The underside of a robot's cast base is open for its core and for wiring. This part closes it, yet the foot must still stand flat on its mounting.

- Datum: the base axis, x forward, mm.
- Opening: three circles joined by tangents, as x, y, radius: (−112, −49, 10), (0, 0, 72), (−112, 49, 10).
- Round it runs a recess 5 mm deep and 10 mm wide, in which this part lies on a gasket that is 1 mm thick when fitted.
- M4 threads at (77, 0), (−127, 0), (30, ±71), (−45, ±72) and (−112, ±64).
- Button heads, 2.2 mm high, must stay inside the recess.
- Dust and water to IP67; no load but the gasket's push.
- 1,500 a year.

The recess decides the thickness. Gasket, sheet and screw head add up to 1 + 1.5 + 2.2 = 4.7 mm in a depth of 5, so the heads stay 0.3 mm clear of whatever the foot stands on. A 2 mm sheet would make 5.2 mm and lift the base.

At 1.5 mm the sheet is fairly soft, but eight screws go round the edge and hold it against the foam.

The outline follows the opening with a lap of 9.5 mm, which leaves 0.5 mm to the recess's wall. That makes a plate of about 213 × 163 mm. The holes are 4.5 mm. It is a flat blank of DC01, laser cut and then zinc plated, because water can collect under a base.

The model, in build123d:

```python
"""Bottom plate."""

import math
from build123d import *

LEFT, RIGHT = 1, -1
SIDES = (LEFT, RIGHT)
LEAD_IN = 0.5
PITCH = {3: 0.5, 4: 0.7, 5: 0.8, 6: 1, 8: 1.25, 10: 1.5}
CLEARANCE = {3: 3.4, 4: 4.5, 5: 5.5, 6: 6.6, 10: 11}


def arcs(circles, inset=0):
    """Start, middle and end of the outline's arc on each circle."""
    normals = [math.atan2(b[1] - a[1], b[0] - a[0]) - math.acos((a[2] - b[2]) / math.dist(a[:2], b[:2])) for a, b in zip(circles, [*circles[1:], circles[0]])]
    found = []
    for k, (u, v, r) in enumerate(circles):
        sweep = (normals[k] - normals[k - 1]) % math.copysign(math.tau, r)
        turns = [normals[k - 1] + sweep * part for part in (0, 0.5, 1)]
        found.append([(u + (r - inset) * math.cos(t), v + (r - inset) * math.sin(t)) for t in turns])
    return found


def outline(circles, inset=0):
    bows, edges = arcs(circles, inset), []
    for bow, following in zip(bows, [*bows[1:], bows[0]]):
        edges += [Edge.make_three_point_arc(*bow), Edge.make_line(bow[2], following[0])]
    return Wire(edges)


def turned(at, points):
    """A body of revolution through (radius, z); four numbers are an arc's middle and its end."""
    edges, last = [], points[0]
    for p in [*points[1:], points[0]]:
        through = [(r, 0, z) for r, z in (last, *zip(p[::2], p[1::2]))]
        edges.append(Edge.make_line(*through) if len(p) == 2 else Edge.make_three_point_arc(*through))
        last = p[-2:]
    return Solid.revolve(Face(Wire(edges)), 360, Axis.Z).moved(at)


def tap_drill_depth(cut):
    return cut.depth + 2 * PITCH[cut.d]


def machine(cuts):
    """Takes the machined features off the part that is being built."""
    for cut in cuts:
        r, low = cut.d / 2, -cut.depth
        shape = [(r, 0), (r, low), (0, low)]
        if cut.kind == "tap":
            core, deep = r - PITCH[cut.d] / 2, -tap_drill_depth(cut)
            shape = [(r, 0), (r, low), (core, low), (core, deep), (0, deep - core * math.tan(math.radians(20)))]
        if cut.kind == "bore":
            shape = [(r + LEAD_IN, 0), (r, -LEAD_IN), (r, low), (0, low)]
        add([turned(at, [(0, 0), *shape]) for at in cut.places], mode=Mode.SUBTRACT)


BOTTOM_OPENING = [(-112, -49, 10), (0, 0, 72), (-112, 49, 10)]
BOTTOM_SCREWS = [(77, 0), (-127, 0), *[(x, s * y) for x, y in ((30, 71), (-45, 72), (-112, 64)) for s in SIDES]]
BOTTOM_LAP = 9.5
LID = 1.5
circles = BOTTOM_OPENING
thickness = LID
inset = -BOTTOM_LAP
holes = [(CLEARANCE[4], BOTTOM_SCREWS)]
windows = ()
cuts = ()

with BuildPart() as flat:
    with BuildSketch():
        add(Face(outline(circles, inset)))
        for d, points in holes:
            with Locations(*points):
                Circle(d / 2, mode=Mode.SUBTRACT)
        for window in windows:
            add(Face(outline(window)), mode=Mode.SUBTRACT)
    extrude(amount=thickness)
    machine(cuts)

result = flat.part
```
